Twelve loose, wound stator teeth must stay together as a ring until they are in their housing and set in resin. This part holds them at the front end.

- Datum: motor axis, and the front face of the teeth.
- Each tooth is a stack of 0.5 mm steel sheets and has a 2 mm hole right through it at 37.4 mm radius, on its middle line, every 30°.
- Coil formers stand on the teeth: flat outer walls 35.7 mm from the axis, square to each tooth's middle line, and 2.8 mm posts at 36.1 mm radius, 5° to each side of it.
- The housing round it is bored to 78 mm.
- Loads: handling only. Afterwards it stays in the resin, beside live windings, at up to 155 °C.
- 5,000 a year.

The ring stays beside the windings at 155 °C, so it must insulate and keep its shape. Glass-filled PPS does both, and moulding forms all twelve pegs in one shot.

The pegs are 1.7 mm across and 4 mm long. In 2 mm holes they have 0.15 mm of play all round, enough for teeth that are not yet pulled tight, and they reach through several sheets.

Outside, the ring is 77.4 mm and slips into the 78 mm bore. Inside it is twelve-sided, 35.8 mm to each flat, so it passes the formers' walls by 0.1 mm. Hollows of 1.6 mm radius clear the posts and leave 1 mm of plastic behind them. A height of 2.5 mm is enough for handling loads. Walls and pegs are drafted to leave the mould.

The part in FreeCAD (millimetres):

```python
"""Retaining ring."""

import math
import FreeCAD as App
import Part
from FreeCAD import Vector

TEETH = 12
TOOTH_ANGLE = 360 / TEETH
PEG_R = 37.4
PEG_D = 1.7
PEG_L = 4
CAP_POST_D = 2.8
MOULD_DRAFT = 1
TERMINAL_R = 36.1
TERMINAL_ANGLE = 5
RING_OD, RING_FLAT, RING_T, RING_PLAY = 77.4, 35.8, 2.5, 0.2


def polar(radius, angle):
    return radius * math.cos(math.radians(angle)), radius * math.sin(math.radians(angle))


def lean(length, angle):
    return length * math.tan(math.radians(angle))


def polygon(flat, z):
    corner = flat / math.cos(math.radians(TOOTH_ANGLE / 2))
    points = [Vector(*polar(corner, angle + TOOTH_ANGLE / 2), z) for angle in TOOTH_ANGLES]
    return Part.makePolygon(points + points[:1])


TOOTH_ANGLES = [TOOTH_ANGLE * k for k in range(TEETH)]
ALL_TERMINALS = [polar(TERMINAL_R, angle + side * TERMINAL_ANGLE) for angle in TOOTH_ANGLES for side in (1, -1)]
outside = RING_OD
height = RING_T
open_to = RING_T

ring = Part.makeCone(outside / 2, outside / 2 - lean(height, MOULD_DRAFT * 0.6), height)

opening = Part.makeLoft(
    [polygon(RING_FLAT, 0), polygon(RING_FLAT - lean(open_to, MOULD_DRAFT * 0.6), open_to)],
    True,
    True,
)
ring = ring.cut(opening)

post = CAP_POST_D / 2 + RING_PLAY
terminals = [
    Part.makeCone(post, post - lean(open_to, MOULD_DRAFT * 0.6), open_to, Vector(x, y, 0))
    for x, y in ALL_TERMINALS
]
ring = ring.cut(terminals)

pegs = [
    Part.makeCone(PEG_D / 2 - lean(PEG_L, MOULD_DRAFT), PEG_D / 2, PEG_L, Vector(*polar(PEG_R, angle), -PEG_L))
    for angle in TOOTH_ANGLES
]
ring = ring.multiFuse(pegs).removeSplitter()

result = ring
Part.show(result)
```
